This piece joins a robot joint's gear to the next link. Heights z run from the link's face toward the joint.
- Link: 64 mm pilot bore, 7 deep. Ten M4 bolts on 74 mm, the first at 18°, already stand in it, with 8 × 0.8 washers and heads 7 across flats, 2.8 high. No access from behind. A 3.5 mm locking point enters radially at 0°, z = −4.
- The joint's housing begins at z = 7.5. Cover rings need an 84.6 mm rim.
- Gear: a 60 mm ring, to be centred and seated at z = 8. Twelve M3 × 20 screws on 54 mm, the first at 15°, need 7 mm of thread beyond z = 14.5.
- On the axis: a 24 × 3 seal at z = 5 to 8, and a 10 mm cable tube with 8.5 bore, its foot at z = −5.
- An M3 cable mount at radius 18, −45°.
- 56 N m peak, 117 N m when braking.
- 4,000 a year.

The bolts are in place before this piece arrives, so it has to pass over them and lock. Ten keyholes do that: an 8.6 mm round end clears head and washer, and a 12° turn brings the shank to the end of a 4.5 mm slot. The plate is 3 mm thick. With 3.6 mm of washer and head, that leaves 0.9 mm to the housing.

The 63.88 mm spigot centres the link, and a 3.6 mm notch in it takes the locking point, so the slots can't turn back. On the gear side a rim 1.5 mm high centres the 60 mm ring. The M3 heads sink from the link side to z = 1.5, which gives exactly 7 mm of thread.

Nearly everything is round about one axis, so I turn it from 6061-T6, then drill and slot it. Seal pocket and tube seat are bored on the same axis.

The model, in CadQuery:

```python
"""Large output flange."""

import math
import cadquery as cq

PITCH = {2: 0.4, 2.5: 0.45, 3: 0.5, 4: 0.7, 5: 0.8, 6: 1, 8: 1.25}
CLEAR = {2: 2.4, 2.5: 2.9, 3: 3.4, 4: 4.5, 5: 5.5, 6: 6.6}
COUNTERBORE = {2.5: 5, 3: 6, 4: 8, 6: 11}
RUN_OUT = 3  # pitches of core hole under a blind thread
EDGE = 0.4
SPIGOT_PLAY = 0.12
SPIGOT_H = 6
FLANGE_SCREW_SEAT = 1.5
PILOT_RIM = 1.5
KEY_SCREW = 5
KEY_SCREW_Z = 4
DOG_L = 2.5
KEYWAY = 3.6
RUBBER_T = 1.2
SEAL_W = 3
SEAL_SECTION = 3
CABLE_TUBE_WALL, CABLE_TUBE_Z, STEM_STEP = 1, 1 - SPIGOT_H, 0.25
MOUNT_ANGLE = -45
MOUNT_THREAD = 6

# Heights count from the output face toward the cap.
ring, plate_t, pilot = 87, 3, 64
bolt, bolts, bolt_pcd, keyhole_d, twist = 4, 10, 74, 8.6, 12
hub_t, hub_d, hub_pcd, hub_screw, hub_screws = 8, 60, 54, 3, 12
journal, stem, mount_r = 20, 10, 18
plate_d = ring - 2 * RUBBER_T
tube = stem + 2 * STEM_STEP
tip_d = journal - 2


def polar(r, angle):
    return r * math.cos(math.radians(angle)), r * math.sin(math.radians(angle))


def circle_of(pcd, count):
    """Points of a bolt circle that straddles the x axis."""
    return [polar(pcd / 2, (k + 0.5) * 360 / count) for k in range(count)]


def chamfered(points):
    """An (r, z) outline in which each corner given as (r, z, size) is broken by that size."""
    out = []
    for k, p in enumerate(points):
        if len(p) == 2:
            out.append(p)
            continue
        for q in (points[k - 1], points[(k + 1) % len(points)]):
            share = p[2] / math.dist(p[:2], q[:2])
            out.append((p[0] + (q[0] - p[0]) * share, p[1] + (q[1] - p[1]) * share))
    return out


KEYWAY_H = SPIGOT_H - KEY_SCREW_Z + KEY_SCREW / 2


def keyhole():
    """Twist-lock slot: a bolt's head passes the round end and its shank stops in the narrow one."""
    r, w = bolt_pcd / 2, CLEAR[bolt] / 2
    return (
        cq.Workplane("XY")
        .moveTo(r - w, 0)
        .threePointArc(polar(r - w, twist / 2), polar(r - w, twist))
        .lineTo(*polar(r + w, twist))
        .threePointArc(polar(r + w, twist / 2), (r + w, 0))
        .threePointArc((r, -w), (r - w, 0))
        .close()
        .extrude(plate_t)
        .union(cq.Workplane("XY").pushPoints([polar(r, twist)]).circle(keyhole_d / 2).extrude(plate_t))
    )


def output_flange_profile():
    spigot = (pilot - SPIGOT_PLAY) / 2
    seal, seat, top = tip_d / 2 + SEAL_SECTION, stem / 2, hub_t + PILOT_RIM
    way = tube / 2 - CABLE_TUBE_WALL
    return chamfered([
        (way, -SPIGOT_H, 0.5),
        # Spigot, bolt plate and neck of a twist-lock face.
        (spigot, -SPIGOT_H, EDGE), (spigot, 0), (plate_d / 2, 0, 0.2), (plate_d / 2, plate_t), (pilot / 2, plate_t),
        (pilot / 2, top, 0.2), (hub_d / 2, top, 0.3), (hub_d / 2, hub_t),
        (seal, hub_t, EDGE), (seal, hub_t - SEAL_W), (seat, hub_t - SEAL_W, 0.3),
        (seat, CABLE_TUBE_Z), (way, CABLE_TUBE_Z),
    ])


flange = cq.Workplane("XZ").polyline(output_flange_profile()).close().revolve(360, (0, 0, 0), (0, 1, 0))

slot = keyhole()
for k in range(bolts):
    flange = flange.cut(slot.rotate((0, 0, 0), (0, 0, 1), (k + 0.5) * 360 / bolts))

spigot_face = cq.Workplane("XY", origin=(0, 0, -SPIGOT_H))

# Notch in the spigot for the key screw's dog point.
flange = flange.cut(spigot_face.center(pilot / 2, 0).slot2D(2 * DOG_L + KEYWAY, KEYWAY).extrude(KEYWAY_H))

mount = [polar(mount_r, MOUNT_ANGLE)]
screws = circle_of(hub_pcd, hub_screws)
flange = (
    flange
    .copyWorkplane(spigot_face).pushPoints(mount).circle(3 / 2).cutBlind(MOUNT_THREAD)
    .copyWorkplane(spigot_face).pushPoints(mount).circle((3 - PITCH[3]) / 2).cutBlind(MOUNT_THREAD + RUN_OUT * PITCH[3])
    .copyWorkplane(spigot_face).pushPoints(screws).circle(CLEAR[hub_screw] / 2).cutThruAll()
    .copyWorkplane(spigot_face).pushPoints(screws).circle(COUNTERBORE[hub_screw] / 2).cutBlind(SPIGOT_H + FLANGE_SCREW_SEAT)
)

result = flange
```
